A cast cover closes the resolver room of a servo motor, and the joint between cover and housing has to keep out dust and splashing water (IP64).

- Both faces are flat, 154 mm across flats with hollow corners. The land is about 4 mm wide along the flats and narrows to 2.3 mm beside four corner notches in the housing.
- Four M5 screws, at (32, 69.5) mm from the centre and its quarter turns, pull the cover down.
- A washer 9 mm across and 1.0 mm thick at each screw stops the cover, so the gap there is 1.0 mm.
- The cover is thin and may bow by some 0.15 mm between screws.
- The motor gets hot, up to about 100 °C here.
- The cover comes off for service.
- 6,000 a year.

The washers fix the gap, so the sheet's thickness sets the squeeze. At 1.3 mm the gasket is pressed by 0.3 mm, or 23%, at the screws. Where the cover bows by 0.15 mm some 12% is left, which still seals.

FKM stands the heat without setting hard. A soft grade, 60 Shore A, keeps the force that bows the cover low. A flat piece needs no mould: a steel-rule die cuts it from sheet.

The outside follows the cover's edge and the inside follows the room, with broad pads round the corner bosses. Four 9 mm holes hold the stop washers in place while the cover is fitted, so the fitter lays down one flat set. The gasket runs across the housing's notches and seals on the land inside them, which is 2.3 mm wide at its narrowest.

CAD program (CadQuery, mm):

```python
"""Cover gasket."""

from math import hypot, radians, tan
import cadquery as cq

WALL = 4
DRAFT = 0.8
HOUSING_LENGTH = 34.5
HOUSING_FLATS, HOUSING_CORNER, HOUSING_WAIST = 155, 37.5, 52
HOUSING_CORNER_R, HOUSING_WAIST_R = 8, 10
HOUSING_SCREW_AT = (-35, 70)
NOTCH_BOSS = 17
COVER_SCREW_AT, COVER_BOSS = (32, 69.5), 16
GASKET_T, GASKET_GAP = 1.3, 1  # 60 Shore A, soft enough to bow the cover only a little between its screws
GASKET_STOP = (5.3, 9, GASKET_GAP)  # a washer in the gasket at each screw sets its squeeze


def quartered(x, y):
    """A point and its three turns by a right angle."""
    return [(x, y), (-y, x), (-x, -y), (y, -x)]


def lean(depth, angle):
    return depth * tan(radians(angle))


def fourfold(*points):
    return [quartered(*p)[turn] for turn in range(4) for p in points]


def on_diagonal(edge):
    return abs(abs(edge.Center().x) - abs(edge.Center().y)) < 0.01


def housing_outline(inset=0):
    half, corner, waist = HOUSING_FLATS / 2 - inset, HOUSING_CORNER - 0.6 * inset, HOUSING_WAIST - 0.75 * inset
    return (
        cq.Workplane("XY")
        .polyline(fourfold((corner, half), (waist, waist), (half, corner))[::-1] if False else
                  [p for turn in range(4) for p in (quartered(half, corner)[turn], quartered(waist, waist)[turn], quartered(corner, half)[turn])])
        .close()
        .extrude(GASKET_T)
        .edges("|Z").filter(lambda e: not on_diagonal(e)).fillet(HOUSING_CORNER_R - inset)
        .edges("|Z").filter(on_diagonal).fillet(HOUSING_WAIST_R + inset)
    ) if False else _rounded(fourfold((half, corner), (waist, waist), (corner, half)), HOUSING_CORNER_R - inset, HOUSING_WAIST_R + inset)


def _rounded(points, corner_r, waist_r):
    return (
        cq.Workplane("XY")
        .polyline(points)
        .close()
        .extrude(GASKET_T)
        .edges("|Z").filter(lambda e: not on_diagonal(e)).fillet(corner_r)
        .edges("|Z").filter(on_diagonal).fillet(waist_r)
    )


def at_screw(edge):
    c = edge.Center()
    return any(hypot(c.x - x, c.y - y) < NOTCH_BOSS / 2 + 0.5 for x, y in HOUSING_SCREWS + COVER_SCREWS)


def housing_room():
    """The inside of the resolver housing, its gasket and its cover."""
    room = housing_outline(WALL + 0.5)
    for places, d in ((HOUSING_SCREWS, NOTCH_BOSS), (COVER_SCREWS, COVER_BOSS)):
        room = room.cut(cq.Workplane("XY").pushPoints(places).circle(d / 2).extrude(GASKET_T))
    return room.edges("|Z").filter(at_screw).fillet(2)


HOUSING_SCREWS, COVER_SCREWS = quartered(*HOUSING_SCREW_AT), quartered(*COVER_SCREW_AT)
COVER_INSET = lean(HOUSING_LENGTH, DRAFT)

gasket = (
    housing_outline(COVER_INSET)
    .cut(housing_room())
    .cut(cq.Workplane("XY").pushPoints(COVER_SCREWS).circle(GASKET_STOP[1] / 2).extrude(GASKET_T))
)

result = gasket
```
